- One side of the frame of a guitar capo: it runs from a hinged string bar, past the neck's edge, to a zinc housing behind the neck.
- Datum: the capo's centre plane and the arm's tip.
- Neck side: the inner face stands 25 mm from the centre plane, straight for the first 31 mm, and carries a felt liner.
- Hinge: a 1.6 mm spring pin, 26.4 mm from the centre plane and 2.35 mm from the tip, grips the arm and lets the bar turn. The bar is 1.5 mm thick and 4.7 mm wide, and opens past 90 degrees.
- Housing: cast round the arm's end. Its wing begins 13.9 mm from the centre plane and 44.8 mm back, is 10 mm high and 5.8 mm thick, and leads inward, 14 degrees rearward.
- Loads: 26.5 N on the pin, 100 N when overtightened. A squeeze of about 30 N, 8.4 mm from the tip, must bend the arm some 0.4 mm and let it spring back.
- Sweat; 20,000 a year.

The arm is both a strut and a spring, so it is steel: cold-drawn C45 flat wire, 2.8 x 6.35 mm, bent once. One section throughout means no forging and little cutting.

The squeeze sets the thickness. At the housing it gives 30 x 36.4 / 8.3 = 132 MPa, well inside C45's elastic range. The clamping load gives at most 26.5 x 12.5 / 8.3 = 40 MPa there, or 150 MPa when overtightened.

The bend has a 12 mm inside radius, gentle for this wire. Beyond it most of an 11.8 mm straight root goes into the casting, with a 2.5 mm hole for the zinc to run through.

The tip is slit 1.7 mm wide, which leaves the 1.5 mm bar a little play after plating. The slit is 5.6 mm deep, so the bar's end can swing round the pin. The pin hole is drilled 1.6 mm across both tines. The outer corner of the tip is chamfered by 0.6 mm.

CAD program (CadQuery, mm):

```python
"""Hinge arm. The origin is the middle of its tip; the capo's centre plane lies at x = -26.4."""

from math import asin, degrees
import cadquery as cq

INSIDE = 50  # the neck, both liners and room for the squeeze
ARM_T, ARM_H, ARM_EDGE = 2.8, 6.35, 0.4
LEG, BEND_R, SWEEP = 31.2, 12, 14
ROOT = 11.8  # straight end, most of it cast into the wing
KEY_D, KEY_AT = 2.5, 3.5  # the zinc runs through this hole
FORK_W, TIP_CHAMFER = 1.7, 0.6  # plated, the bar keeps 0.12 to 0.2 of play over its strip's tolerance
HINGE_FORK = 5.6
ARM_X = (INSIDE + ARM_T) / 2
ARM_R = BEND_R + ARM_T / 2
FRET_R = 254  # the pads' string faces lie on the fretboard's radius, 10 in
BAR_W = 4.7
BAR_Y = 1.0
PIN_D = 1.6
PAD_L = 8.8
HOLLOW_DEEP = 0.6
PAD_BACK = 0.85
PAD_FACE = PAD_L - HOLLOW_DEEP - PAD_BACK - BAR_W / 2  # from the bar's middle to the string
BAR_R = FRET_R + PAD_FACE
PIN_ANGLE = degrees(asin(ARM_X / BAR_R))


def on_bar(angle):
    """The place on the bar's middle line, so many degrees from its centre."""
    turn = cq.Location((0, 0, 0), (0, 0, 1), angle)
    return cq.Location((0, BAR_R, 0)) * turn * cq.Location((0, -BAR_R, 0))


def on_root(side, along):
    """The place on an arm's root, so far from the end of its bend: x points outward at the hinge and inward at the latch, y to the rear."""
    bend_centre = cq.Location((side * (ARM_X - ARM_R), LEG, 0))
    turn = cq.Location((0, 0, 0), (0, 0, 1), -side * SWEEP)
    return bend_centre * turn * cq.Location((-side * along, ARM_R, 0))


PIN_Y = BAR_Y + on_bar(PIN_ANGLE).toTuple()[0][1]


def arm(side, fork):
    """A bent and forked arm, its tip at the origin; side is 1 at the hinge and -1 at the latch."""
    home = cq.Location((-side * ARM_X, 0, 0))
    bend_end, root_end = [(home * on_root(side, along)).toTuple()[0][:2] for along in (0, ROOT)]
    path = (
        cq.Workplane("XY")
        .moveTo(0, 0)
        .lineTo(0, LEG)
        .tangentArcPoint(bend_end, relative=False)
        .lineTo(*root_end)
    )
    profile = cq.Sketch().rect(ARM_T, ARM_H).vertices().fillet(ARM_EDGE)
    key_place = home * on_root(side, ROOT - KEY_AT) * cq.Location((0, 0, 0), (1, 0, 0), 90)
    key = cq.Workplane(cq.Plane(key_place)).circle(KEY_D / 2).extrude(ARM_T, both=True)
    return (
        cq.Workplane("XZ")
        .placeSketch(profile)
        .sweep(path)
        .cut(cq.Workplane("XY").box(2 * ARM_T, 2 * fork, FORK_W))
        .cut(key)
    )


tip = (
    cq.Workplane("XY")
    .center(ARM_T / 2, 0)
    .polygon(4, 2 * TIP_CHAMFER)
    .extrude(ARM_H, both=True)
)
pin = cq.Workplane("XY").center(0, PIN_Y).circle(PIN_D / 2).extrude(ARM_H, both=True)

result = arm(1, HINGE_FORK).cut(tip).cut(pin)
```
